This is the body of a DN65 wafer butterfly valve for cold water and mild chemicals. Sizes run from the point where the pipe and stem axes cross; the stem is upright.
- Pipe flanges: 46 mm apart, 185 mm across, four 18 mm holes on 145 mm, at 45 degrees to the stem.
- Rubber liner: 84 mm outside and 34 mm wide between lips, which reach 110 mm across and seal on both flanges.
- Stem bushes for a 22 mm bore: from 45 to 115 mm above, and from 45 to 80 mm below, followed by a 7 mm plug. Their O-rings stand 22.6 mm across when free. 22 mm bore circlips (groove 23 x 1.1) hold both ends.
- Actuator bracket: a 75 mm round foot at 118 mm, on ISO 5211 F05 holes. F07 holes are wanted too.
- It stands on a flat 90 mm below.
- Loads: 10 bar, 15 on test; 50 N m about the stem.
- 6,000 a year, light enough to hang on plastic pipe.

Chemicals and low weight point to PVC, and 6,000 a year pays for an injection mould with slides for the stem bores and flange holes.

Solid sections would sink, so the ring is a 3.5 mm web with a 5.5 mm rim and eight 4 mm ribs. The 12 mm top flange is cored 8.5 mm deep from above, leaving pads round the bolt holes and ribs to the stem's boss. The body is 43 mm wide at the liner, so the lips stand 1.5 mm proud on each side and meet the pipe flanges first.

The stem bores are moulded undersize and bored to 22 mm. The free O-rings are larger than that, so each mouth, and the bore behind each circlip groove, starts as a 20 degree cone from 23 mm. No ring then enters over a square edge.

If the liner leaks on test, 15 bar on the plug gives 570 N. On the groove's 35 mm² flank that is 16 MPa.

The part in CadQuery (millimetres):

```python
"""Valve body."""

import math
import cadquery as cq

BORE_Z = 90  # pipe axis over the flat that the valve stands on
NECK = 118  # pipe axis to the valve's top flange
CLEAR = {6: 6.6, 8: 9}
LEAD = 0.5  # lead-in chamfer
F05, F07 = 50, 70  # ISO 5211 bolt circles


def polar(radius, angle):
    return radius * math.cos(math.radians(angle)), radius * math.sin(math.radians(angle))


def square_of(circle):
    """The four bolts of an ISO 5211 flange."""
    return [polar(circle / 2, 45 + 90 * k) for k in range(4)]


PLUG_CLIP = (1, 23, 1.1)
BRACKET_FOOT_R = 37.5
RING_R, RIM_T, RIM_HALF, WEB_HALF, RIB_T, RIB_SPREAD = 92.5, 5.5, 17.5, 1.75, 4, 19.5
HUB_R, HUB_HALF, BODY_BORE_R, SEAT_WALL_R, SEAT_HALF = 60, 21.5, 42, 47, 17
PIPE_CIRCLE, PIPE_HOLE = 145, 18
NECK_HALF, NECK_WALL, STEM_BOSS_R = 41, 5, 15.5
FLANGE_D, FLANGE_FLAT, FLANGE_T, FLANGE_CHAMFER = 102, 42, 12, 1.5
FLANGE_RIM, FLANGE_SLOT, FLANGE_POCKET = 6.3, 2.2, 8.5
LINER_R = 55
STEM_BUSH_D = 22
STEM_BUSH_L = 35
PLUG_L = 7
PLUG_IN = 3
RAMP_ANGLE, RAMP_BLEND = 20, 1  # ISO 3601-2 lead-ins for the bushes' O-rings, at each mouth and behind each circlip groove
RAMP_L = (PLUG_CLIP[1] - STEM_BUSH_D) / 2 / math.tan(math.radians(RAMP_ANGLE))
STEM_CLIP_Z = NECK - PLUG_IN  # a circlip over the upper bushes keeps them and the stem in, as EN 593 asks
UP = (0, 0, 1)
DOWN = (0, 0, -1)


def at_y(y):
    """A sketch plane across y: its axes are x and z, and it faces -y."""
    return cq.Plane((0, y, 0), (1, 0, 0), (0, -1, 0))


def at_z(z):
    return cq.Plane((0, 0, z), (1, 0, 0), (0, 0, 1))


def facing(way, z, tool):
    """A tool made below z = 0, set at a height on the stem's axis with its mouth facing the way out."""
    return cq.Workplane(obj=tool.val().moved(cq.Location(cq.Plane((0, 0, z), (1, 0, 0), way))))


def drafted(plane, plate, depth, angle, edge=0):
    """The top of a thin plate drawn out of a plane with draft, its far edge rounded; a negative depth goes behind the plane."""
    body = cq.Workplane("XY").newObject(plate.faces(">Z").vals()).extrude(abs(depth), taper=angle)
    if edge:
        body = body.faces(">Z").edges().fillet(edge)
    shape = body.val() if depth > 0 else body.val().mirror("XY")
    return cq.Workplane(obj=shape.moved(cq.Location(plane)))


def turned(*points, plane="XZ"):
    """A body of revolution from (radius, height) points."""
    return cq.Workplane(plane).polyline(points).close().revolve(360, (0, 0, 0), (0, 1, 0))


def valve_skin():
    under = NECK - FLANGE_T
    top = under + FLANGE_T / 2
    blend = 5  # between the ring and the neck
    blend_x = NECK_HALF + blend
    blend_z = math.sqrt((RING_R + blend) ** 2 - blend_x**2)
    ring_x, ring_z = (c * RING_R / (RING_R + blend) for c in (blend_x, blend_z))
    outline = (
        cq.Workplane("XY")
        .moveTo(-NECK_HALF, top)
        .lineTo(-NECK_HALF, blend_z)
        .tangentArcPoint((-ring_x, ring_z), relative=False)
        .threePointArc((0, -RING_R), (ring_x, ring_z))
        .tangentArcPoint((NECK_HALF, blend_z), relative=False)
        .lineTo(NECK_HALF, top)
        .close()
        .extrude(-1)
    )
    half = drafted(at_y(0), outline, RIM_HALF, 1, 1.2).union(
        turned((0, -1), (RING_R - RIM_T, -1), (RING_R - RIM_T, -RIM_HALF), (HUB_R, 0.5 - HUB_HALF), (HUB_R - 0.5, -HUB_HALF), (0, -HUB_HALF), plane="XY")
    )
    # two flats; the underside has draft
    rise = under + FLANGE_FLAT * math.tan(math.radians(0.6))
    flats = (
        cq.Workplane("YZ")
        .polyline([(0, under), (FLANGE_FLAT, rise), (FLANGE_FLAT, NECK), (-FLANGE_FLAT, NECK), (-FLANGE_FLAT, rise)])
        .close()
        .extrude(FLANGE_D, both=True)
    )
    flange = (
        cq.Workplane("XY", origin=(0, 0, under))
        .circle(FLANGE_D / 2)
        .extrude(FLANGE_T)
        .faces(">Z")
        .edges()
        .chamfer(FLANGE_CHAMFER)
        .intersect(flats)
    )
    below = cq.Workplane("XY", origin=(0, 0, -BORE_Z)).rect(2 * RING_R, 2 * RING_R).extrude(-RIM_T)
    return half.union(half.mirror("XZ")).union(flange).cut(below)


def valve_pockets():
    """What the mould takes out of the side toward -y: eight pockets between ribs, the liner's seat and half of each bolt hole."""
    ribs = [45 + 90 * k + side * RIB_SPREAD for k in range(4) for side in (-1, 1)]
    inner, top = RING_R - RIM_T, NECK - FLANGE_T + 0.2
    ring = cq.Workplane("XY").transformed(rotate=(0, 0, ribs[0]))
    neck = cq.Workplane("XY").center(0, top / 2).rect(2 * (NECK_HALF - NECK_WALL), top).extrude(-1)
    fields = ring.circle(inner).extrude(-1).union(neck).cut(ring.circle(HUB_R).extrude(-1))
    for angle in ribs:
        fields = fields.cut(
            cq.Workplane("XY").transformed(rotate=(0, 0, angle)).center(RING_R / 2, 0).rect(RING_R, RIB_T).extrude(-1)
        )
    fields = fields.cut(cq.Workplane("XY").center(0, 1.5 - BORE_Z).rect(RING_R, RIM_T).extrude(-1))
    fields = fields.edges("|Z").fillet(1.2)
    bolts = cq.Workplane("XY").pushPoints(square_of(PIPE_CIRCLE)).circle(PIPE_HOLE / 2 + 0.05).extrude(-1)
    return (
        drafted(at_y(-HUB_HALF), fields, WEB_HALF - HUB_HALF, 0.7)
        .union(turned((SEAT_WALL_R, -SEAT_HALF), (LINER_R, -SEAT_HALF), (LINER_R - 0.25, -WEB_HALF), (SEAT_WALL_R + 0.25, -WEB_HALF), plane="XY"))
        .cut(cq.Workplane("XY").circle(STEM_BOSS_R).extrude(NECK, both=True))
        .union(turned((0, 0), (BODY_BORE_R, 0), (BODY_BORE_R + 0.2, -SEAT_HALF), (LINER_R, -SEAT_HALF), (LINER_R + 0.1, -HUB_HALF), (0, -HUB_HALF), plane="XY"))
        .union(drafted(at_y(-WEB_HALF), bolts, -WEB_HALF, 1))
    )


def stem_core(mouth, way):
    """The pin that moulds a stem bore, small enough to be bored out."""
    start, length = STEM_BUSH_D / 2 - 0.25, abs(mouth) - BODY_BORE_R + 3
    return facing(way, mouth, turned((0, 0), (start, 0), (start - length * math.tan(math.radians(0.55)), -length), (0, -length)))


def flange_outline(inset):
    flats = cq.Workplane("XY").rect(FLANGE_D, 2 * (FLANGE_FLAT - inset)).extrude(-1)
    return (
        cq.Workplane("XY")
        .transformed(rotate=(0, 0, 90))
        .circle(FLANGE_D / 2 - inset)
        .extrude(-1)
        .intersect(flats)
    )


def flange_cores():
    """ISO 5211 F05 and F07 holes, and the pockets that core out the flange under the bracket."""
    crescents = (
        flange_outline(FLANGE_RIM + FLANGE_SLOT)  # a slot inside the rim keeps the wall mouldable
        .cut(cq.Workplane("XY").transformed(rotate=(0, 0, 90)).circle(BRACKET_FOOT_R - 1).extrude(-1))
        .cut(cq.Workplane("XY").rect(BRACKET_FOOT_R, FLANGE_D).extrude(-1))
    )
    diagonal = cq.Workplane("XY").transformed(rotate=(0, 0, 45))
    pads = (
        diagonal.circle(STEM_BOSS_R - 0.5)
        .extrude(-1)
        .union(diagonal.rect(F05, RIB_T).extrude(-1))
        .union(diagonal.rect(RIB_T, F05).extrude(-1))
        .union(  # a pad round each pair of holes, and a rib to the stem's boss
            cq.Workplane("XY")
            .polarArray((F05 + F07) / 4, 45, 360, 4)
            .rect(21.5, 14.5)
            .extrude(-1)
            .edges("|Z")
            .fillet(6)
        )
    )
    cores = drafted(at_z(NECK), flange_outline(FLANGE_RIM), -FLANGE_POCKET, 1)
    for island in (crescents, pads):
        cores = cores.cut(drafted(at_z(NECK - FLANGE_POCKET), island, FLANGE_POCKET, 1))
    for bolt, circle in ((6, F05), (8, F07)):
        holes = cq.Workplane("XY").pushPoints(square_of(circle)).circle(CLEAR[bolt] / 2 + 0.12).extrude(-1)
        cores = cores.union(drafted(at_z(NECK), holes, -FLANGE_T, 0.6))
    return cores


def stem_bore(depth):
    """What the boring tool takes out below z = 0, with a chamfer at the mouth."""
    r = STEM_BUSH_D / 2
    return turned((0, 0), (r + LEAD, 0), (r, -LEAD), (r, -depth), (0, -depth))


RAMPS = [(UP, NECK), (UP, STEM_CLIP_Z), (DOWN, -BORE_Z), (DOWN, PLUG_IN - BORE_Z)]  # way out, and where each lead-in starts


def ramp():
    """What a lead-in takes out below z = 0: a cone from the circlip groove's diameter, rounded into the bore."""
    mouth, seat = PLUG_CLIP[1] / 2, STEM_BUSH_D / 2
    slope = math.radians(RAMP_ANGLE)
    blend = RAMP_BLEND * math.tan(slope / 2)
    return (
        cq.Workplane("XZ")
        .moveTo(0, 0)
        .lineTo(mouth, 0)
        .lineTo(seat + blend * math.sin(slope), -RAMP_L + blend * math.cos(slope))
        .tangentArcPoint((seat, -RAMP_L - blend), relative=False)
        .lineTo(seat, -RAMP_L - RAMP_BLEND)
        .lineTo(0, -RAMP_L - RAMP_BLEND)
        .close()
        .revolve(360, (0, 0, 0), (0, 1, 0))
    )


pockets = valve_pockets()
body = (
    valve_skin()
    .cut(pockets)
    .cut(pockets.mirror("XZ"))
    .cut(stem_core(NECK, UP))
    .cut(stem_core(-BORE_Z, DOWN))
    .cut(flange_cores())
    .cut(facing(UP, NECK, stem_bore(PLUG_IN + 2 * STEM_BUSH_L)))
    .cut(facing(DOWN, -BORE_Z, stem_bore(STEM_BUSH_L + PLUG_L + PLUG_IN)))
)
for z in (PLUG_IN - PLUG_CLIP[2] - BORE_Z, STEM_CLIP_Z):
    body = body.cut(cq.Workplane("XY", origin=(0, 0, z)).circle(PLUG_CLIP[1] / 2).extrude(PLUG_CLIP[2]))
for way, start in RAMPS:
    body = body.cut(facing(way, start, ramp()))

result = body
```
